A small photoelectric sensor watches which way a robot's turret points, and this arm holds it out from a post on the base. The post's flat top has two M6 threads 30 mm apart, and ends about 20 mm beyond the second. In line with them, 120 mm from the first, is the middle of the sensor, which hangs underneath by two M4 screws 16 mm apart; seen from above, their line is turned 35° clockwise from the arm's. The sensor weighs 60 g, but fitters will lean or step on the arm, so it has to bear 500 N at the sensor without bending for good. It stands in a dusty cell, and 150 a year are wanted.

The fitter's 500 N sets the size, as the sensor weighs next to nothing. Its lever from the edge of the post is 70 mm, so the arm bears 35 N m there. A flat bar 26 mm wide and 10 mm thick has 26 × 10² / 6 = 433 mm³, which gives 81 MPa, against 235 for mild steel. At 5 mm it would be 323 MPa, and the arm would stay bent.

The outline, 150 mm long with rounded corners, is laser-cut. The holes are narrower than the plate is thick, so they are drilled in a jig: 6.6 mm for the post and 4.5 mm for the sensor, whose pair is set at the 35° angle. Yellow zinc keeps off rust.

The part in FreeCAD (millimetres):

```python
"""Sensor arm."""

import FreeCAD as App
import Part
from FreeCAD import Vector

UP = Vector(0, 0, 1)

CLEAR = {3: 3.4, 4: 4.5, 5: 5.5, 6: 6.6, 8: 9, 10: 11, 12: 13.5, 16: 17.5, 20: 22}
SENSOR_AT, SENSOR_HOLES = App.Placement(Vector(120, 0, 0), App.Rotation(UP, -35)), [(-8, 0), (8, 0)]  # the sensor's middle on the arm, turned so that it faces the turret's axis, and its screws from there
SENSOR_ARM_SIZE, SENSOR_ARM_BOLTS = (150, 26, 10), [(0, 0), (30, 0)]
SENSOR_BOLTS = [tuple(SENSOR_AT.multVec(Vector(x, y, 0)))[:2] for x, y in SENSOR_HOLES]


def sensor_arm_blank():
    length, width, thickness = SENSOR_ARM_SIZE
    plate = Part.makeBox(length, width, thickness, Vector(-12, -width / 2, 0))
    corners = [e for e in plate.Edges if abs(e.CenterOfMass.z - thickness / 2) < 1e-6]
    return plate.makeFillet(6, corners)


blank = sensor_arm_blank()
cuts = [
    Part.makeCylinder(CLEAR[d] / 2, SENSOR_ARM_SIZE[2] + 1.5, Vector(x, y, -0.5), UP)
    for d, holes in ((6, SENSOR_ARM_BOLTS), (4, SENSOR_BOLTS))
    for x, y in holes
]

result = blank.cut(cuts)
Part.show(result)
```
